Two upright steel plates, 6 mm thick and with their inner faces 150 mm apart, form the frame of a spring drive. Five crossbars hold them at that distance; each is fixed by one M8 × 20 bolt at each end, through a 9 mm hole. Three of the bars also serve as stops for moving levers. The worst is struck near its middle by a hardened latch, with an estimated 10 J at every trip. One pattern should serve all five places, which makes 1500 a year. The cabinet is dry, and the parts see some oil.

What matters here is the blow. A round bar struck in the middle can store σ²V/(24E) before it yields. At Ø16 and 150 mm long, mild steel at 235 MPa would take about 0.3 J; 42CrMo4 tempered to 900 MPa takes about 5 J. So all five are made from tempered bar, black oxided.

That is still only half of the estimated 10 J. The rest has to go into the give of the latch, its bearings and the plates, so this stop needs an endurance test before release.

The shape stays plain: drawn bar, faced to 150 mm so that the ends set the plates' distance, with a 0.5 mm chamfer. Each end is tapped M8, 17 mm deep. The bolt loses 6 mm to the plate and enters 14 mm, so it never bottoms.

The part in CadQuery (millimetres):

```python
"""Tie bar."""

import cadquery as cq

COARSE = {4: 0.7, 5: 0.8, 6: 1, 8: 1.25, 10: 1.5, 12: 1.75, 16: 2}  # ISO 261 pitches
TAP_DRILL = {4: 3.3, 5: 4.2, 6: 5, 8: 6.8, 10: 8.5, 12: 10.2, 16: 14}
RUN_OUT = 2  # pitches of core hole under a blind thread
FRAME_X = 75
TIE_BAR_D = 16
TIE_THREAD = 17


def tap(body, d, end, depth):
    """A blind thread in an end face, with the core hole under it."""
    body = body.faces(end).workplane(origin=(0, 0, 0)).hole(d, depth)
    return (
        body.faces(end)
        .workplane(origin=(0, 0, 0))
        .hole(TAP_DRILL[d], depth + RUN_OUT * COARSE[d])
    )


piece = (
    cq.Workplane("XY")
    .circle(TIE_BAR_D / 2)
    .extrude(FRAME_X, both=True)
    .faces("|Z")
    .edges()
    .chamfer(0.5)
)
for end in ("<Z", ">Z"):
    piece = tap(piece, 8, end, TIE_THREAD)

result = piece
```
